The battery of a driverless street sweeper lies across the chassis between two rails, and is pulled out to the right for service. Design what it lies in. Datum: midway between the rails, at the height of their tops, at the battery's rear face; x forward, y left.

- Battery: 296 long in x, 660 wide, 290 high, 85 kg. Allow 3 g on bumps.
- Its rear face has four M8 threads, 20 deep, at y = ±100 and ±280, 36 above its underside.
- Rails: 38.1 wide, centrelines at y = ±460, weldable steel.
- Posts on the rails end 5 behind the datum; a deck begins 316 ahead of it.
- A 14 mm motor cable passes down at x = 231, y = 375, and must not chafe.
- Outdoors, wet; 100 a year.

The battery has to slide sideways yet stay put fore and aft, so the tray is a channel that runs across the robot and is open at both ends. I laser cut it from 2.28 mm S235, bend two flanges 60 mm high, and weld it to the rails before coating. It is 920 mm long and so ends on the rails' centrelines, with 19 mm of bearing on each.

Between the flanges there are 298 mm, which gives the battery 2 mm of play. Four 9 mm holes in the rear flange take the M8 screws; with them out, nothing stands in the battery's way.

The flanges also make the beam. At 3 g the load is 2,500 N, spread over the battery's 660 mm in the middle of an 882 mm span, so the moment is 345 N m, and on a section modulus of about 4,800 mm³ that is 72 MPa, under a third of the steel's yield strength. The cable gets a 22 mm hole with room for a rubber grommet, outside the battery's end.

The part in OpenSCAD (millimetres):

```openscad
/* Battery tray. A channel from rail to rail; the battery slides out of it to the right, and is screwed to its rear flange.
Here x = 0 lies 584 behind the brief's datum; y and z start at the datum. */

$fn = 96;
eps = 0.01;

SHEET = 2.28;
CLEAR_M8 = 9;  // ISO 273 clearance hole
RAIL_Y = 460;
BATTERY_X = 732;
BATTERY = [296, 660, 290];
BATTERY_SCREW_YS = [-280, -100, 100, 280];
BATTERY_SCREW_Z = 36;
TRAY_PLAY = 2;
TRAY_WAY = [815, 375];
TRAY_WAY_D = 22;
TRAY_HEIGHT = 60;

rear = BATTERY_X - BATTERY[0] / 2 - SHEET;
front = BATTERY_X + BATTERY[0] / 2 + TRAY_PLAY + SHEET;

// A rectangle between two corners, with its lower corners rounded.
module trough(low, high, r) {
    hull() {
        for (x = [low[0] + r, high[0] - r])
            translate([x, low[1] + r]) circle(r);
        translate([low[0], high[1] - 1]) square([high[0] - low[0], 1]);
    }
}

// The section of the bent sheet; the inside radius is the sheet's thickness.
module section() {
    difference() {
        trough([rear, 0], [front, TRAY_HEIGHT], 2 * SHEET);
        trough([rear + SHEET, SHEET], [front - SHEET, TRAY_HEIGHT + eps], SHEET);
    }
}

difference() {
    rotate([90, 0, 0])
        linear_extrude(height = 2 * RAIL_Y, center = true)
            section();

    // battery screws, through the rear flange
    for (y = BATTERY_SCREW_YS)
        translate([rear - 1, y, SHEET + BATTERY_SCREW_Z])
            rotate([0, 90, 0])
                cylinder(d = CLEAR_M8, h = 10);

    // way through the floor
    translate([TRAY_WAY[0], TRAY_WAY[1], -1])
        cylinder(d = TRAY_WAY_D, h = SHEET + 2);
}
```
